This small roller lets a wire hook swing on the end of a robot's rod. It turns on a shoulder screw with a 3.98 shank, 8 mm long between a flat seat and the screw's 7 mm head. The hook is 2.5 mm round wire bent to 7.0 inside diameter, and its centre line must run 4 mm from the seat.

The wire pulls with 70 N all the time and swings through up to 45° either way, twice a second. The pocket around the roller is 14 mm wide. It is hosed down every day, hangs over food and gets no grease. We need 1440 a year.

With no grease and daily water, the roller itself has to be the bearing. Acetal runs dry on steel and hardly swells. At 1440 a year it is drilled, turned, grooved and parted off from bar.

The bore is 4.05, which gives 0.07 of running play. The length is 7.8, so the screw tightens on its own shoulder and leaves the roller 0.2 of end play. Spread over the bore, 70 N is 70 / (4.05 × 7.8) = 2.2 MPa.

The groove sits 4 mm from the seat. It is 2.65 wide for the 2.5 wire, and its root is 6.94, so the 7.0 hook lies snugly round it. That leaves 1.4 mm of wall under the wire. The outside is 10, which makes rims 1.5 high, more than half the wire, and stays well inside the 14 mm pocket.

CAD program (CadQuery, mm):

```python
"""Hinge roller."""

import cadquery as cq

ROLLER_D = 10
ROLLER_L = 7.8
ROLLER_GROOVE_Z = 4
AXLE_D = 4
WIRE_D = 2.5
HOOK_R = 4.75

ROLLER_BORE, ROLLER_GROOVE_W, ROLLER_ROOT_D = AXLE_D + 0.05, 2.65, 2 * HOOK_R - WIRE_D - 0.06

groove = (
    cq.Workplane("XY")
    .workplane(offset=ROLLER_GROOVE_Z - ROLLER_GROOVE_W / 2)
    .circle(ROLLER_D)
    .circle(ROLLER_ROOT_D / 2)
    .extrude(ROLLER_GROOVE_W)
)

roller = (
    cq.Workplane("XY")
    .circle(ROLLER_D / 2)
    .circle(ROLLER_BORE / 2)
    .extrude(ROLLER_L)
    .cut(groove)
)

result = roller
```
